In a robot's lifting gear, two levers side by side must turn a 30 mm shaft as one piece. Design the hub that joins them to it. The levers are steel plates 9.53 thick, their inner faces 50.4 apart about the hub's middle, because a moving block passes between them. A 12 mm pin also joins them, parallel to the shaft and 35 from its centre, on the line along which they point: a quarter turn from the shaft's key. The shaft carries an 8 mm wide key, 50 long, standing 3 proud. It is slid in sideways through the finished lever assembly, which must then stay put along it. The worst torque through the key is 170 N m, back and forth over 60 degrees. The yearly need is 800.

The levers have to be welded on, so the hub is S235, turned from tube. It is 69.5 long, flush with the levers' outer faces, so both sit fully on it.

The outside is 44 mm. That leaves 7 to the cross pin, and 3.3 of wall at the keyway's corners, its thinnest place. The key's force is 170 / 0.015 = 11.3 kN. On 42 mm of straight key, 3 high, it presses with 90 MPa, which mild steel bears.

Welding shrinks a bore, so bore and keyway are finished after the levers are on: 30.05 for a sliding fit, since the shaft must pass through from the side, and 8.03 wide for the key.

An M6 set screw, a quarter turn from the key and opposite the cross pin, where a hex key reaches it, holds the hub along the shaft. It carries no torque.

CAD program (OpenSCAD, mm):

```openscad
// Lever hub. Its keyway lies on +x, its set screw on -y; the levers point to +y.

$fn = 96;

PLATE_T = 9.53;
FIT = 0.05;
REAMED = 0.03;
LEAD_IN = 0.5;
SHAFT_D = 30;
KEY_W = 8;
KEY_WAY = 3.3;
LEVER_HUB = 44;
TRUNNION_PLAY = 1.2;
BLOCK = [48, 44];
ARM_Y = BLOCK[0] / 2 + TRUNNION_PLAY;
LEVER_HALF = ARM_Y + PLATE_T;
SET_SCREW_D = 6;
eps = 0.01;

// A ring with broken edges.
module sleeve(bore, outside, z0, z1, edge = LEAD_IN) {
    a = bore / 2;
    b = outside / 2;
    rotate_extrude()
        polygon([
            [b - edge, z0], [b, z0 + edge], [b, z1 - edge], [b - edge, z1],
            [a + edge, z1], [a, z1 - edge], [a, z0 + edge], [a + edge, z0]
        ]);
}

difference() {
    sleeve(SHAFT_D + FIT, LEVER_HUB, -LEVER_HALF, LEVER_HALF);

    // keyway
    translate([0, -(KEY_W + REAMED) / 2, -LEVER_HALF - eps])
        cube([SHAFT_D / 2 + KEY_WAY, KEY_W + REAMED, 2 * (LEVER_HALF + eps)]);

    // set screw
    rotate([90, 0, 0])
        cylinder(d = SET_SCREW_D, h = LEVER_HUB / 2 + eps);
}
```
